The user of a vacuum lifting cup pumps with the thumb on this part, and reads the vacuum from how far it stands out. Measured from its inner end, with the pump at rest, the collar it slides through has its outer face at 28 mm and a guide bore of 24.3 mm. The stroke is 31 mm inward, ending with the inner end against a fixed ring of 21.5 mm bore and 25.4 mm outside. A spring of 16 mm outside diameter pushes outward with 33 to 59 N on a seat at 42 mm, where an M5 rod with 10 mm of threaded end also fastens. A red silicone ring, 23.5 mm outside, 1 mm thick and 3 mm wide, must vanish into the collar after 9 mm of travel. Expect thumb loads of 250 N, knocks, water and grit. 20,000 are made a year.

It has to slide cleanly after years of grit and knocks, so I turn it from 6061-T6 aluminium and anodise it black, which also sets off the ring.

At 24 mm across it has 0.3 mm of play in the collar. A length of 61 mm leaves 2 mm standing out when fully pushed, so the thumb still has something to press. The outer edge is rounded to 1.5 mm for its sake.

An 18 mm bore, 42 mm deep, houses the spring and leaves a skirt 3 mm thick that meets the stop. The M5 thread continues from the bore's floor, 12.5 mm deep in a 14 mm hole, so the rod tightens on its shoulder before it bottoms.

The ring's groove runs from 34 to 37 mm, so its outer edge reaches the collar after 9 mm. Its floor is 21.8 mm across. The ring stretches on slightly and stays just below the surface, where the collar can't scrape it. The wall under the groove is still 1.9 mm.

The part in OpenSCAD (millimetres):

```openscad
// Plunger.

$fn = 96;
eps = 0.01;

M5 = 5;
M5_PITCH = 0.8;
M5_CORE = M5 - M5_PITCH;
UPRIGHT_X = 51;
STROKE = 31;
DEAD = 1;
PLUNGER_D = 24;
PLUNGER_END = 94;
PLUNGER_EDGE = 1.5;
LINE_X = 67;  // the gauge's mark: it comes out of the collar when the vacuum falls below about 62 kPa
LINE_W = 3;
LINE_T = 1;
LINE_SEAT = 21.8;
PLUNGER_BORE = 18;
PLUNGER_DEPTH = 42;
SPRING_LEAD = 0.6;
WASHER_T = 3;
STOP_H = 2;
PISTON_L = 16;
TAP_DEPTH = 12.5;
DRILL_DEPTH = 14;
PISTON_X = -UPRIGHT_X + DEAD + STROKE;
WASHER_X = PISTON_X + PISTON_L;
SLEEVE_X = WASHER_X + WASHER_T;
PLUNGER_X = SLEEVE_X + STOP_H + STROKE;
PLUNGER_L = PLUNGER_END - PLUNGER_X;
PLUNGER_CHAMFER = 0.5;

module body() {
    r = PLUNGER_D / 2;
    steps = $fn / 4;
    rotate_extrude()
        polygon(concat(
            [[0, 0], [r - PLUNGER_CHAMFER, 0], [r, PLUNGER_CHAMFER]],
            [for (i = [0 : steps])
                let (a = 90 * i / steps)
                [r - PLUNGER_EDGE + PLUNGER_EDGE * cos(a),
                 PLUNGER_L - PLUNGER_EDGE + PLUNGER_EDGE * sin(a)]],
            [[0, PLUNGER_L]]
        ));
}

// seat of the vacuum indicator
module seat() {
    rotate_extrude()
        translate([LINE_SEAT / 2, LINE_X - PLUNGER_X])
            square([2 * LINE_T, LINE_W]);
}

module bore() {
    translate([0, 0, -eps])
        cylinder(h = PLUNGER_DEPTH + eps, d = PLUNGER_BORE);
    translate([0, 0, -eps])
        cylinder(
            h = SPRING_LEAD + 2 * eps,
            r1 = PLUNGER_BORE / 2 + SPRING_LEAD + eps,
            r2 = PLUNGER_BORE / 2 - eps
        );
}

module tapped_hole() {
    translate([0, 0, PLUNGER_DEPTH - eps]) {
        cylinder(h = DRILL_DEPTH + eps, d = M5_CORE);
        cylinder(h = TAP_DEPTH + eps, d = M5);
    }
}

module plunger() {
    difference() {
        body();
        seat();
        bore();
        tapped_hole();
    }
}

plunger();
```
